This post carries the left end of a robot's bridge, and leads climb inside it. Datum: lower front corner of its inner face; coordinates are (y back, z up).

- Base: M6 threads at y = 20 and 70, z = 21 and 61; 4 mm pins at (35, 15), (35, 90).
- Beam: M6 threads at (45, 503), (72, 503), (45, 589); pins at (45, 513), (45, 579).
- Leads need 36 x 20 mm at (65, 82) and (65, 568).
- An M4 belt screw pulls 140 N inward at (53, 546). It is turned from outside.
- A buffer with an M4 stud sits on the inner face at (9, 546).
- The front cover has M4 screws 24 mm outward, at z = 531 and 561, and ends 30 mm outward.
- A sheet cap closes the top at z = 596.5.

Braking pushes 60 N sideways at z = 546. Thirty a year.

A hollow post holds the leads and still gives a wall to bolt through, so I extrude it in 6063-T6, 30 x 90 mm outside, and saw it to 596.5 mm.

The inner wall is 5 mm, since base and beam bolt to it; the outer wall is 3 mm. Both outer corners are thickened to 11 x 10 mm for the front cover's M4 and the cap's M3 threads. Holes of 11 mm in the outer wall let screw heads and key pass, and the heads clamp the inner wall alone.

At each joint the lower pin has a reamed hole and the upper one a vertical slot 4.05 mm wide, so pin spacing cannot jam the fit. Two windows of 36 x 20 mm pass the leads.

With both ends held rigid, 60 N over the 485 mm from the upper base screws to the beam's middle moves the top 60 x 485³ / (12 x 69,000 x 133,500) = 0.06 mm.

The model, in FreeCAD:

```python
"""Left upright."""

import FreeCAD as App
import Part
from FreeCAD import Vector

UP = Vector(0, 0, 1)
RIGHT = Vector(1, 0, 0)
FRONT = Vector(0, -1, 0)
BOTH = (-1, 1)
PITCH = {3: 0.5, 4: 0.7, 5: 0.8, 6: 1, 8: 1.25}
CORE = {3: 2.5, 4: 3.3, 5: 4.2, 6: 5, 8: 6.8}
CLEAR = {3: 3.4, 4: 4.5, 5: 5.5, 6: 6.6, 8: 9}
DOWEL_SLIP = 4.02
DOWEL_DEPTH = 8
DOWEL_SLOT_W, DOWEL_FLOAT = 4.05, 2  # of each pair in base and bridge, one dowel locates in a hole and one aligns in a slot
LEAD_IN = 0.4
SHEET = 1.5
FLOOR_Z = 750
BASE_W = 480
MOUNT_H = 20
BED_T = 6
BED_Z = FLOOR_Z + MOUNT_H + BED_T
WEB = 8
BLOCK_H = 28
TENSIONER_T = 8
DRAW_Z = -WEB - TENSIONER_T / 2
CARRIER_T = 8
BRIDGE_W, UPRIGHT_D, BEAM_Z, BEAM_H = 540, 90, 1322, 104
UPRIGHT_W, UPRIGHT_Z, BEAM_TOP = (BRIDGE_W - BASE_W) / 2, BED_Z, BEAM_Z + BEAM_H / 2
UPRIGHT_THICK, UPRIGHT_THIN, UPRIGHT_BOSS, ACCESS_D = 5, 3, 10, 11
CAP_Z, CAP_SCREWS = BEAM_TOP - SHEET, [(9.5, s * 40) for s in BOTH]
UPRIGHT_SCREWS = [(y, z) for y in (20, 70) for z in (797, 837)]
UPRIGHT_DOWELS, BEAM_DOWEL = [(35, z) for z in (791, 866)], 33
BEAM_SEAT = 41
BEAM_DOWELS = [(BEAM_SEAT + WEB / 2, BEAM_Z + s * BEAM_DOWEL) for s in BOTH]
UPRIGHT_HOLES, UPRIGHT_SLOTS = zip(UPRIGHT_DOWELS, BEAM_DOWELS)  # the lower and the upper of each pair
BEAM_PORTS = [(45, 43), (45, -43), (72, -43)]  # y, and z from the beam's middle
WAY_Y, WAY_W, WAY_H, WAY_LOW, WAY_HIGH = 65, 36, 20, 858, 1344  # cable windows
FASCIA_SCREWS = [(sx * 264, sy * 15) for sx in BOTH for sy in BOTH]


def rounded(solid, axis, radius):
    """The solid with its edges along the axis rounded."""
    edges = [e for e in solid.Edges if abs(e.tangentAt(e.FirstParameter).dot(axis)) > 0.99]
    return solid.makeFillet(radius, edges)


def drilled(spots, way, d, depth):
    return [Part.makeCylinder(d / 2, depth, Vector(*spot), way * -1) for spot in spots]


def seat(spots, way, d, depth):
    """A bored or reamed seat with its lead-in."""
    lead_ins = [Part.makeCone(d / 2 + LEAD_IN, d / 2, LEAD_IN, Vector(*spot), way * -1) for spot in spots]
    return drilled(spots, way, d, depth) + lead_ins


def tapped(spots, way, m, depth, blind=False):
    holes = drilled(spots, way, m, depth)
    if blind:
        holes += drilled(spots, way, CORE[m], depth + 2.5 * PITCH[m])
    return holes


def window(y, z, width, height, radius, depth):
    box = Part.makeBox(depth, width, height, Vector(-depth, y - width / 2, z - height / 2))
    return rounded(box, RIGHT, radius)


def slot_wire(x, y, z, width):
    r, c = width / 2, DOWEL_FLOAT / 2
    a, b = Vector(x, y - r, z - c), Vector(x, y - r, z + c)
    d, e = Vector(x, y + r, z + c), Vector(x, y + r, z - c)
    return Part.Wire([
        Part.LineSegment(a, b).toShape(),
        Part.Arc(b, Vector(x, y, z + c + r), d).toShape(),
        Part.LineSegment(d, e).toShape(),
        Part.Arc(e, Vector(x, y, z - c - r), a).toShape(),
    ])


def dowel_slot(y, z):
    """An upright slot in the face at x = 0, with its lead-in."""
    mouth = Part.makeLoft([slot_wire(0, y, z, DOWEL_SLOT_W + 2 * LEAD_IN),
                           slot_wire(-LEAD_IN, y, z, DOWEL_SLOT_W)], True, True)
    opening = Part.Face(slot_wire(0, y, z, DOWEL_SLOT_W)).extrude(Vector(-DOWEL_DEPTH, 0, 0))
    return [mouth, opening]


def upright_room(hand, height):
    outer, rear, corner = UPRIGHT_W - UPRIGHT_THIN, UPRIGHT_D - UPRIGHT_THIN, UPRIGHT_W - UPRIGHT_BOSS - 1
    outline = [(UPRIGHT_THICK, UPRIGHT_THICK), (corner, UPRIGHT_THICK), (corner, UPRIGHT_BOSS), (outer, UPRIGHT_BOSS),
               (outer, UPRIGHT_D - UPRIGHT_BOSS), (corner, UPRIGHT_D - UPRIGHT_BOSS), (corner, rear), (UPRIGHT_THICK, rear)]
    points = [Vector(hand * x, y, 0) for x, y in outline]
    room = Part.Face(Part.makePolygon(points + points[:1])).extrude(UP * height)
    return rounded(room, UP, 0.8)


hand = -1

way = Vector(hand, 0, 0)
height = CAP_Z - UPRIGHT_Z
screws = [(y, z - UPRIGHT_Z) for y, z in UPRIGHT_SCREWS] + [(y, BEAM_Z + z - UPRIGHT_Z) for y, z in BEAM_PORTS]
draw = (BEAM_SEAT - DRAW_Z, BEAM_Z - UPRIGHT_Z)

post = rounded(Part.makeBox(UPRIGHT_W, UPRIGHT_D, height, Vector(hand * UPRIGHT_W, 0, 0)), UP, 1)
post = post.cut(upright_room(hand, height))

cuts = tapped([(hand * (UPRIGHT_W / 2 + x), UPRIGHT_D / 2 + y, height) for x, y in CAP_SCREWS], UP, 3, 6, blind=True)
cuts += drilled([(hand * UPRIGHT_W, y, z) for y, z in screws], way, ACCESS_D, UPRIGHT_THIN)
cuts += drilled([(hand * UPRIGHT_THICK, y, z) for y, z in screws], way, CLEAR[6], UPRIGHT_THICK)
cuts += tapped([(0, BEAM_SEAT - BLOCK_H - CARRIER_T / 2, BEAM_Z - UPRIGHT_Z)], way * -1, 4, UPRIGHT_THICK)
cuts += tapped([(x - hand * BASE_W / 2, 0, BEAM_Z + z - UPRIGHT_Z) for x, z in FASCIA_SCREWS if x * hand > 0], FRONT, 4, UPRIGHT_BOSS)
cuts += seat([(0, y, z - UPRIGHT_Z) for y, z in UPRIGHT_HOLES], way * -1, DOWEL_SLIP, UPRIGHT_THICK)
for y, z in UPRIGHT_SLOTS:
    cuts += dowel_slot(y, z - UPRIGHT_Z)
cuts += drilled([(hand * UPRIGHT_W, *draw)], way, ACCESS_D, UPRIGHT_THIN)
cuts += drilled([(hand * UPRIGHT_THICK, *draw)], way, CLEAR[4], UPRIGHT_THICK)
for z in (WAY_LOW, WAY_HIGH):
    cuts.append(window(WAY_Y, z - UPRIGHT_Z, WAY_W, WAY_H, 4.5, UPRIGHT_THICK))

for tool in cuts:
    post = post.cut(tool)

result = post.removeSplitter()
Part.show(result)
```
